Each rotor of a large drone has two folding blades, and each blade turns on a sleeve round an M6 bolt that stands up from the rotor's hub. Held at the hub alone, the bolts would bend outward. A part is wanted to tie their upper ends together.

- Bolts 56 mm apart, symmetrical about the rotor's axis. The sleeves' upper ends are level and form the seat.
- A disc spring, 20 mm outside diameter, lies round each sleeve and presses up against this part with 220 N.
- Between the blades the hub rises to 0.1 mm below the seat.
- At 4,200 rpm each blade pulls outward with about 1.8 kN; roughly 1 kN of it reaches this part.
- It spins in rain and spray, and must be balanced.
- 200 a year.

This is a tie in pure tension, so a flat link is the right form: 3 mm 6061-T6, laser-cut and anodised. Symmetry about the rotor's axis balances it without further work.

The ends are 24 mm discs, so each 20 mm spring bears fully on the strap with 2 mm to spare. Between them the link narrows to 18 mm. The bolt holes are 6.3 mm, close on the M6 bolts, so that the strap takes up load before the bolts lean far.

There is also a 7 mm hole in the middle, and that is the weakest section: 11 x 3 mm carries 1 kN at 30 MPa. At the bolt holes it is about 19 MPa. Both are far below the alloy's 240 MPa yield, which leaves room for the load cycle of every flight.

The flat underside rests on the two sleeves and passes just over the hub, so tightening the bolts clamps the sleeves and leaves the blades free to fold.

The part in build123d (millimetres):

```python
"""Rotor strap."""

from build123d import *

BLADE_PIVOT = 28
BLADE_EYE = 13
STRAP_T = 3
X, Y, Z = Vector(1, 0, 0), Vector(0, 1, 0), Vector(0, 0, 1)
CUT = Mode.SUBTRACT


def across(axis, at=0):
    """The sketch plane across an axis. Its coordinates are (y, z) for X, (x, z) for Y and (x, y) for Z."""
    return {"X": Plane.YZ.offset(at), "Y": Plane.XZ.offset(-at), "Z": Plane.XY.offset(at)}[axis]


def push(sketch, axis, span, mode=Mode.ADD):
    extrude(sketch, amount=span[1] - span[0], dir={"X": X, "Y": Y, "Z": Z}[axis], mode=mode)


def both(half):
    return -half, half


def block(xs, ys, zs, mode=Mode.ADD):
    with Locations((min(xs), min(ys), min(zs))):
        Box(abs(xs[1] - xs[0]), abs(ys[1] - ys[0]), abs(zs[1] - zs[0]), align=Align.MIN, mode=mode)


def rounds(axis, centres, d, span, mode=Mode.ADD):
    with BuildSketch(across(axis, span[0])) as circles:
        with Locations(*centres):
            Circle(d / 2)
    push(circles.sketch, axis, span, mode)


def holes(axis, centres, d, span):
    rounds(axis, centres, d, span, CUT)


def grid(us, vs):
    return [(u, v) for u in us for v in vs]


with BuildPart() as strap:
    rounds("Z", grid(both(BLADE_PIVOT), [0]), 2 * BLADE_EYE - 2, (0, STRAP_T))
    block(both(BLADE_PIVOT), both(9), (0, STRAP_T))
    holes("Z", grid(both(BLADE_PIVOT), [0]), 6.3, (0, STRAP_T))
    holes("Z", [(0, 0)], 7, (0, STRAP_T))

result = strap.part
```
